Each digit of a robot hand has a second link, 27 mm between its two 3 mm hinge pins, and both hands together make 200 links a year. The first link's fork has a 12.2 mm gap and cheeks rounded at 10 mm about the near pin, the tip's fork has the same gap with 7.5 mm cheeks about the far pin, and tendons run along both sides just beyond 8.5 mm from the middle plane. A piston in the first link swings this one through 90°: its eye, 3.8 mm thick and 4.5 mm round, carries a 2.5 mm cross pin along a straight line 5.2 mm above the near hinge, 5.2 mm to each side of it, with up to 260 N.

The piston moves straight while the link turns, so the cross pin's distance from the hinge changes from 5.2 to 7.4 mm. A plain hole would jam. I cut a 2.56 mm slot that points away from the hinge, 135° from the link's length, so that the pin stands at one end of its travel when the finger is straight and at the other when it is bent 90°.

Both ends are 12 mm tongues for the 12.2 mm forks. A 4 mm slit in the near tongue takes the piston's eye. Between the forks the body widens to 17 mm, from 11 to 18.5 mm along the link. That leaves 1 mm to each fork's cheeks and gives the tendons smooth sides to pass.

At the ends of travel the pin presses with 260 / cos 45° = 370 N on 8 mm of slot, or 46 N/mm. The slot's side is flat, so the steel pin touches it along a line, and Hertz's formula gives a peak of about 840 MPa. Under such a line 7075-T6 begins to yield at about 1.7 × 500 = 850 MPa. The slot bears the peak load with almost nothing in hand, and the sliding pin will wear it: grease it, and measure its width at each service. The link is milled from 7075, because only 2.3 mm of metal separates slot and hinge hole.

CAD program (FreeCAD, mm):

```python
"""Middle."""

import math
import FreeCAD as App
import Part
from FreeCAD import Vector

MIDDLE = 27
FINGER_H = 20
TONGUE = 12
SLIT = 4
TIP_H = 15
FINGER_PIN = 3
PISTON_OFFSET = 5.2
PISTON_PIN = 2.5
DRUM_FACE = 8.5


def outline(points):
    """A polygon of (x, z) points."""
    corners = [Vector(x, 0, z) for x, z in points]
    return Part.Face(Part.makePolygon(corners + corners[:1]))


def wrap(a, b):
    """The outline of a band drawn round two circles (x, z, radius)."""
    heading = math.atan2(b[1] - a[1], b[0] - a[0])
    lean = math.acos((a[2] - b[2]) / math.hypot(b[0] - a[0], b[1] - a[1]))

    def spot(circle, angle):
        x, z, r = circle
        return Vector(x + r * math.cos(angle), 0, z + r * math.sin(angle))

    a0, a1 = spot(a, heading - lean), spot(a, heading + lean)
    b0, b1 = spot(b, heading - lean), spot(b, heading + lean)
    return Part.Face(Part.Wire([
        Part.LineSegment(a0, b0).toShape(),
        Part.Arc(b0, spot(b, heading), b1).toShape(),
        Part.LineSegment(b1, a1).toShape(),
        Part.Arc(a1, spot(a, heading + math.pi), a0).toShape(),
    ]))


def polar(r, degrees, centre=(0, 0)):
    return centre[0] + r * math.cos(math.radians(degrees)), centre[1] + r * math.sin(math.radians(degrees))


def slab(lo, hi, face):
    """Extrudes an (x, z) profile along y."""
    return face.translated(Vector(0, lo, 0)).extrude(Vector(0, hi - lo, 0))


def piston_slot(centre, degrees):
    return wrap((*polar(PISTON_OFFSET - 0.1, degrees, centre), PISTON_PIN / 2 + 0.03), (*polar(16, degrees, centre), PISTON_PIN / 2 + 0.03))


half = TONGUE / 2
link = slab(-half, half, wrap((0, 0, FINGER_H / 2 - 0.5), (MIDDLE, 0, TIP_H / 2 - 1)))
link = link.fuse(slab(-DRUM_FACE, DRUM_FACE, outline([(11, -7.5), (MIDDLE - 8.5, -6.5), (MIDDLE - 8.5, 7.5), (11, 8.5)]))).removeSplitter()
link = link.cut(Part.makeBox(20, SLIT, 24, Vector(-12, -SLIT / 2, -12)))
link = link.cut(slab(-half, half, piston_slot((0, 0), 135)))
for x in (0, MIDDLE):
    link = link.cut(Part.makeCylinder((FINGER_PIN + 0.05) / 2, TONGUE, Vector(x, -half, 0), Vector(0, 1, 0)))

result = link.removeSplitter()
Part.show(result)
```
